This is the last turning piece of a palletizing robot: the gear drives it and the tool bolts to it. Zero is the gear's output face, outward positive. The gear has a Ø62 mm pilot, eight M4 threads on Ø46 about 6 deep, and a slot for a 3 mm dowel midway between two of them. Its fixed body, Ø74, reaches to −3. An 88 × 98 × 4 lip seal covers −5 to −1; the housing's mouth is flush with zero. At 32 we need a tool face to ISO 9409-1-63-4-M6: Ø80, Ø40 recess 6 deep, four M6 on Ø63 and a 6 mm dowel. An encoder tube, Ø15.01 with a seat 9 long, is bonded into the gear side. The load is 30 kg, with up to 120 N m about the axis. Dusty hall, 300 a year.

One turned piece can hold the seal's track, the gear's seat and the tool face true to each other, so I use 6061-T6 bar. It is hard anodised for the seal and powder coated where nothing mates.

The gear's screws must go in from the tool side. Eight counterbores run down to a 5 mm floor, so M4 × 10 gets 5 mm of thread. At 5 kN each they hold 8 × 5,000 × 0.15 × 0.023 = 138 N m by friction, above the 120 peak. I turn that circle 22.5°, so that the counterbores fall between the tool's M6 threads, which are 12 deep.

A Ø87.9 skirt reaches back to −6, under the whole seal. In front a Ø96 collar stands 1 mm off the housing and shields most of the seal from dust. From 18 mm on, the outside is the standard's Ø80.

The part in CadQuery (millimetres):

```python
"""Tool flange. z = 0 is the seat of the gear's flange; the gear's output face, the brief's zero, lies at z = 19."""

import math
import cadquery as cq

JOINT_GAP = 1  # between two links that turn on each other
PILOT_PLAY = 0.1  # comes off a spigot in a large or milled seat
BOND = 0.05  # glue line of stators, rotors and wire tubes
LEAD_IN = 0.5  # chamfer on turned edges
PITCH = {3: 0.5, 4: 0.7, 5: 0.8, 6: 1, 8: 1.25, 10: 1.5, 12: 1.75, 16: 2}
CLEAR = {3: 3.4, 4: 4.5, 5: 5.5, 6: 6.6, 8: 9, 10: 11, 12: 13.5}
COUNTERBORE = {3: 6.2, 4: 7.6, 5: 9.5, 6: 11, 10: 17.5}


class SMALL:
    """What lies behind a joint's gear: motor, rear bearing, brake, encoders, board carrier, board and cover seat"""

    tube = 15  # wire tube, at its two seats
    tube_bore = 12
    disc = 5  # output flange
    hub = 11  # its thickness round the wire tube
    skirt = 6
    pin = (3, 12)  # the dowels that clock gear, motor case and output: diameter, length


OUTPUT_PILOT = 2.5


class G20:
    """A hollow reducer with its output bearing, and the barrel round it. z = 0 is its flange's seat, +z the output"""

    tail = SMALL
    body = 74  # in front of the flange
    out = 19  # output face, level with the housing's mouth
    out_d = 62
    out_pcd = 46
    out_count = 8
    out_screw = 4
    runner = 88  # output flange, where the seal runs
    tube_top = out + tail.hub - 2


DOWEL = 6
DOWEL_DEPTH = 9
TOOL_NECK, TOOL_STEP, TOOL_HEIGHT = 96, 18, 32
TOOL_D, TOOL_PCD, TOOL_RECESS, TOOL_RECESS_DEPTH, TOOL_THREAD = 80, 63, 40, 6, 12  # ISO 9409-1-63-4-M6


def polar(radius, angles):
    return [(radius * math.cos(math.radians(a)), radius * math.sin(math.radians(a))) for a in angles]


def circle(pcd, count, start=0):
    return polar(pcd / 2, [start + 360 * k / count for k in range(count)])


def broken(points, size=LEAD_IN):
    """The same half section with a lead-in chamfer on each square outside corner."""
    turn = sum(a[0] * b[1] - b[0] * a[1] for a, b in zip(points, points[1:] + points[:1]))
    out = []
    for before, at, after in zip(points[-1:] + points, points, points[1:] + points[:1]):
        a, b = cq.Vector(before) - cq.Vector(at), cq.Vector(after) - cq.Vector(at)
        if at[0] > 0 and min(a.Length, b.Length) > 2.4 * size and b.normalized().cross(a.normalized()).z * math.copysign(1, turn) > 0.99:
            out += [(cq.Vector(at) + way.normalized() * size).toTuple()[:2] for way in (a, b)]
        else:
            out.append(at)
    return out


def drill_depth(size, thread):
    return thread + 1.7 * PITCH[size]


def output_section(g, beyond):
    """What every output piece shares: the wire tube's seat, the pilot on the gear, and the skirt that the seal runs on."""
    t, tube, skirt = g.tail, (g.tail.tube + BOND) / 2, g.out - g.tail.skirt
    return broken([(t.tube_bore / 2, g.tube_top + 0.5), (tube, g.tube_top + 0.5), (tube, g.out), (g.out_d / 2, g.out), (g.out_d / 2, g.out - OUTPUT_PILOT),
                   (g.body / 2 + 1, g.out - OUTPUT_PILOT), (g.body / 2 + 1, skirt), ((g.runner - PILOT_PLAY) / 2, skirt), *beyond])


def output_pin(g, turn=0):
    """Where the dowel is pressed into the piece that the gear's output carries."""
    return polar(g.out_pcd / 2, [180 / g.out_count + turn])


TOOL_FACE = G20.out + TOOL_HEIGHT
TOOL_FLOOR = G20.out + SMALL.disc
TOOL_TURN = 180 / G20.out_count  # the gear's screws lie between the tool's
TOOL_BOLTS, TOOL_SCREWS = circle(TOOL_PCD, 4, 45), circle(G20.out_pcd, G20.out_count, TOOL_TURN)


def tool_flange_section():
    top, step, floor = G20.out + JOINT_GAP, G20.out + TOOL_STEP, TOOL_FACE - TOOL_RECESS_DEPTH
    return output_section(G20, [((G20.runner - PILOT_PLAY) / 2, top), (TOOL_NECK / 2, top), (TOOL_NECK / 2, step), (TOOL_D / 2, step), (TOOL_D / 2, TOOL_FACE),
                                (TOOL_RECESS / 2, TOOL_FACE), (TOOL_RECESS / 2, floor), (SMALL.tube_bore / 2, floor)])


tool_face = cq.Workplane("XY", origin=(0, 0, TOOL_FACE))
gear_face = cq.Workplane("XY", origin=(0, 0, G20.out))

flange = cq.Workplane("XZ").polyline(tool_flange_section()).close().revolve(360, (0, 0, 0), (0, 1, 0))
flange = (
    flange.copyWorkplane(tool_face)
    .pushPoints(TOOL_SCREWS)
    .cboreHole(CLEAR[G20.out_screw], COUNTERBORE[G20.out_screw], TOOL_FACE - TOOL_FLOOR)
)
# ISO 9409-1-63-4-M6
flange = flange.copyWorkplane(tool_face).pushPoints(TOOL_BOLTS).hole(6, TOOL_THREAD)
flange = flange.copyWorkplane(tool_face).pushPoints(TOOL_BOLTS).hole(6 - PITCH[6], drill_depth(6, TOOL_THREAD))
flange = flange.copyWorkplane(tool_face).pushPoints([(TOOL_PCD / 2, 0)]).hole(DOWEL, DOWEL_DEPTH)
flange = flange.cut(gear_face.pushPoints(output_pin(G20, TOOL_TURN)).circle(SMALL.pin[0] / 2).extrude(SMALL.disc))

result = flange
```
